This slide carries two microplates of 127.76 x 85.48 mm and up to 0.3 kg, long side across its travel and 100 mm apart, from under their magazines to a gripper. From the middle of the rear plate's underside: under each plate four lift tines rise, 37.5 to 43.5 mm fore and aft and 36 to 40 mm to either side, and rest 10.5 mm down; gripper toes reach 1.2 mm down beside the long edges, 23 to 35 mm off centre; a sensor looks at the rear plate's end, 17 mm back and 2 mm up; a home switch with a 5 mm gap reaches forward to 48 mm back, on the centre line; a rubber buffer 8 mm across, 62.5 mm to the near side and 2.5 mm down, stops the slide with its face 55 mm back; and a bracket's face stands 62.5 mm to the far side, with M3 screws at 68 and 82 mm and 3 mm dowels at 62 and 88 mm back, all 2.5 mm down. Build 300 a year for indoor use.

Everything that holds a plate must stay clear of the tines, so the plates rest only by their ends, about 7 mm each, on two arms 11 mm wide. I laser-cut the fork from 12 mm 6061 plate and mill both nests in one clamping, so that their seats are level with each other.

The nests are 128.5 x 86.2 mm, about 0.7 mm over the plate, with 3.5 mm fences and a 1.5 mm lead-in at 45°. Below the seats 8.5 mm remains, 2 mm clear of the resting tines. The end fences are open for 56 mm, so that the sensor sees the plate.

Two cross bars join the arms. Their tops lie 4 mm down, 2.8 mm under the gripper's toes. If one bar, 10 x 4.5 mm, carried the whole near side, it would see 2.9 N × 114 mm / 34 mm³ ≈ 10 MPa. The rear bar steps forward round the home switch and keeps a 2 mm flag for its gap. A tail behind it takes screws and dowels. I mill its face to the bracket in the same clamping as the nests: left as laser-cut, with a lean of 0.2 mm over the 12 mm, it would drop the near seats by 0.2 / 12 × 125 mm ≈ 2 mm.

The model, in FreeCAD:

```python
"""Carrier."""

import math
import FreeCAD as App
import Part
from FreeCAD import Vector

INNER = 78
BULKHEAD_X = 276
OUT_X, MAGAZINE_PITCH = 88, 127
IN_X = OUT_X + MAGAZINE_PITCH
FORK_L = 87
FORK_ROOM = 1.5
NEST_Z, NEST_L, NEST_W, NEST_R, NEST_LEAD, NEST_PITCH, CARRIER_T, FENCE_H = 148, 128.5, 86.2, 2.1, 1.5, 100, 12, 3.5
PRONG_IN, PRONG_OUT, PRONG_TIP, BRACKET_T = 57, 68, -162, 5.5
RAIL_Z = 149.5
BLOCK_OFFSET = 112.5
THREAD = {2.5: (0.45, 2.9), 3: (0.5, 3.4), 4: (0.7, 4.5)}
SLIP = 0.04
UP = Vector(0, 0, 1)
NEAR = Vector(0, -1, 0)
FAR = Vector(0, 1, 0)

BRACKET = Vector(BLOCK_OFFSET, PRONG_OUT, RAIL_Z - NEST_Z)  # in the carrier's frame
TAIL_SCREWS = [BRACKET + Vector(x, -BRACKET_T - 10, -4) for x in (-44.5, -30.5)]
TAIL_DOWELS = [BRACKET + Vector(x, -BRACKET_T, -4) for x in (-50.5, -24.5)]  # they set the carrier's level


def outline(points, z=0):
    """A square-cornered polygon at height z; a third number rounds that corner."""
    corners = [Vector(p[0], p[1], z) for p in points]
    arcs, ends = [], []
    for i, p in enumerate(points):
        corner = corners[i]
        if len(p) < 3:
            arcs.append(None)
            ends.append((corner, corner))
            continue
        radius = p[2]
        back = (corners[i - 1] - corner).normalize()
        ahead = (corners[(i + 1) % len(corners)] - corner).normalize()
        first, last = corner + back * radius, corner + ahead * radius
        middle = corner + (back + ahead) * (radius * (1 - math.sqrt(0.5)))
        arcs.append(Part.Arc(first, middle, last).toShape())
        ends.append((first, last))
    edges = []
    for i, arc in enumerate(arcs):
        if arc:
            edges.append(arc)
        edges.append(Part.LineSegment(ends[i][1], ends[(i + 1) % len(ends)][0]).toShape())
    return Part.Wire(edges)


def rounded(width, length, radius, z=0):
    """A centred rectangle with round corners."""
    x, y = width / 2, length / 2
    return outline([(-x, -y, radius), (x, -y, radius), (x, y, radius), (-x, y, radius)], z)


def drilled(places, into, d, depth, lead=0):
    """Holes from the places inward, with a lead-in if asked for."""
    tools = []
    for p in places:
        tools.append(Part.makeCylinder(d / 2, depth, p, into))
        if lead:
            tools.append(Part.makeCone(d / 2 + lead, d / 2, lead, p, into))
    return tools


def clear(places, into, d, depth):
    return drilled(places, into, THREAD[d][1], depth)


def dowelled(places, into, fit, through):
    """Reamed through holes for 3 mm dowels."""
    return drilled(places, into, 3 + fit, through, lead=0.3)


def funnel(width, length, radius, size):
    """The room of a 45 degree lead-in round an opening; it lies under z = 0."""
    return Part.makeLoft([rounded(width, length, radius, -size),
                          rounded(width + 2 * size, length + 2 * size, radius + size)], True, True)


def nest():
    """The room of any ANSI/SLAS 1 plate, whose corners may be as small as R1.58, with a lead-in and open sides."""
    room = Part.Face(rounded(NEST_W, NEST_L, NEST_R)).extrude(UP * FENCE_H)
    lead_in = funnel(NEST_W, NEST_L, NEST_R, NEST_LEAD).translated(UP * FENCE_H)
    sides = Part.makeBox(56, 2 * INNER, FENCE_H, Vector(-28, -INNER, 0))
    return room.fuse(lead_in).fuse(sides)


end, tail, bottom, way = BULKHEAD_X - IN_X - 6, PRONG_OUT - BRACKET_T, FENCE_H - CARRIER_T, FORK_L / 2 + FORK_ROOM

# the rear cross bar steps forward round the home sensor
body = outline([(PRONG_TIP, -PRONG_OUT, 2), (end, -PRONG_OUT, 1), (end, -15, 1), (42, -15, 4), (42, -1, 4), (end, -1), (end, 1), (42, 1, 4), (42, 15, 4), (end, 15, 1),
                (end, tail - 10, 4), (91, tail - 10, 1), (91, tail), (end - 2, tail, 3.5), (end - 2, PRONG_OUT, 1), (PRONG_TIP, PRONG_OUT, 2), (PRONG_TIP, PRONG_IN, 2),
                (way - NEST_PITCH, PRONG_IN, 4), (way - NEST_PITCH, -PRONG_IN, 4), (PRONG_TIP, -PRONG_IN, 2)], bottom)
window = outline([(-way, -PRONG_IN, 4), (way, -PRONG_IN, 4), (way, -24, 4), (33, -24, 4), (33, 24, 4), (way, 24, 4), (way, PRONG_IN, 4), (-way, PRONG_IN, 4)], bottom)
part = Part.Face(body).extrude(UP * CARRIER_T)
part = part.cut(Part.Face(window).extrude(UP * CARRIER_T))

# the cross bars lie under the fingers
part = part.cut(Part.makeBox(end + 75, 2 * PRONG_IN - 14, CARRIER_T, Vector(-70, 4 - PRONG_IN, -4)))

for x in (0, -NEST_PITCH):
    part = part.cut(nest().translated(Vector(x, 0, 0)))

for hole in clear(TAIL_SCREWS, FAR, 3, 10) + dowelled(TAIL_DOWELS, NEAR, SLIP, 10):
    part = part.cut(hole)

result = part.removeSplitter()
Part.show(result)
```
